A gearmotor lies along the deck of a small robot, held at its front by a bracket. A belt pulls the front down with 400 N, so the motor's tail tries to lift. This part holds the tail; one is made a year.

- Motor: smooth round body, 26 mm in diameter, axis 20 mm above the deck. It is slid in lengthwise.
- Deck: 3 mm thick, with two 3.4 mm holes 18 mm apart, square to the motor's axis and centred under it.
- The belt acts 21 mm ahead of the bracket's upright, and the holes are 101 mm behind it.
- A cable tie's head on the motor begins 4.7 mm behind the line of the holes.

The tail lifts with up to 400 × 21 / 101 = 83 N, so a cradle under the motor would not do. The part has to close over the top, and I make it a ring on a foot.

I mill it from acetal plate, which doesn't scratch the motor's paint as it slides in. The bore is 26.3 mm, 0.3 over the motor. The ring is 29.5 mm outside, a wall of 1.6 mm, and 8 mm thick, so its two sides carry the lift at 83 / (2 × 1.6 × 8) = 3.2 MPa. The 8 mm also keeps it clear of the tie.

The foot is 26 mm wide, with 4 mm fillets where it runs into the ring. Two M3 threads enter from below, 7.8 mm deep. They stand 9 mm off centre, where the bore has curved up and leaves 10.4 mm of height; under the middle there is only 6.9.

The model, in CadQuery:

```python
"""Motor rest. Ring on a foot, which carries the motor's tail.
The origin lies on the deck, midway between the two holes; y points up, and z along the motor to its front."""

import cadquery as cq

EDGE = 0.3
PITCH = {2.5: 0.45, 3: 0.5, 4: 0.7, 5: 0.8}  # ISO metric coarse threads
MOTOR_Z = 149
REST_T = 8
REST_W = 26
REST_D = 29.5
REST_BORE = 26.3
REST_SCREW_X = 9
REST_THREAD = 7.8
RAIL = 20
RAIL_Z = 116
DECK_T = 3
DECK_Z = RAIL_Z + RAIL / 2 + DECK_T
SIDES = (1, -1)


def tapped(body, places, d, depth, drilled=None):
    """A thread, and its core hole, which goes three pitches deeper unless its own depth is given."""
    core_depth = drilled or depth + 3 * PITCH[d]
    return body.pushPoints(places).cboreHole(d - PITCH[d], d, depth, core_depth)


MOTOR_RISE = MOTOR_Z - DECK_Z

ring = cq.Workplane("XY").center(0, MOTOR_RISE).circle(REST_D / 2).extrude(REST_T / 2, both=True)

part = (
    cq.Workplane("XY")
    .center(0, MOTOR_RISE / 2)
    .rect(REST_W, MOTOR_RISE)
    .extrude(REST_T / 2, both=True)
    .union(ring)
    .edges(cq.selectors.BoxSelector((-REST_D / 2, 1, -1), (REST_D / 2, MOTOR_RISE - 1, 1)))
    .fillet(4)
)
part = (
    part.faces(">Z")
    .workplane(origin=(0, MOTOR_RISE, 0))
    .cskHole(REST_BORE, REST_BORE + 2 * EDGE, 90)
)
part = tapped(
    part.faces("<Y").workplane(origin=(0, 0, 0)),
    [(side * REST_SCREW_X, 0) for side in SIDES],
    3,
    REST_THREAD,
    REST_THREAD + 0.8,
)

result = part
```
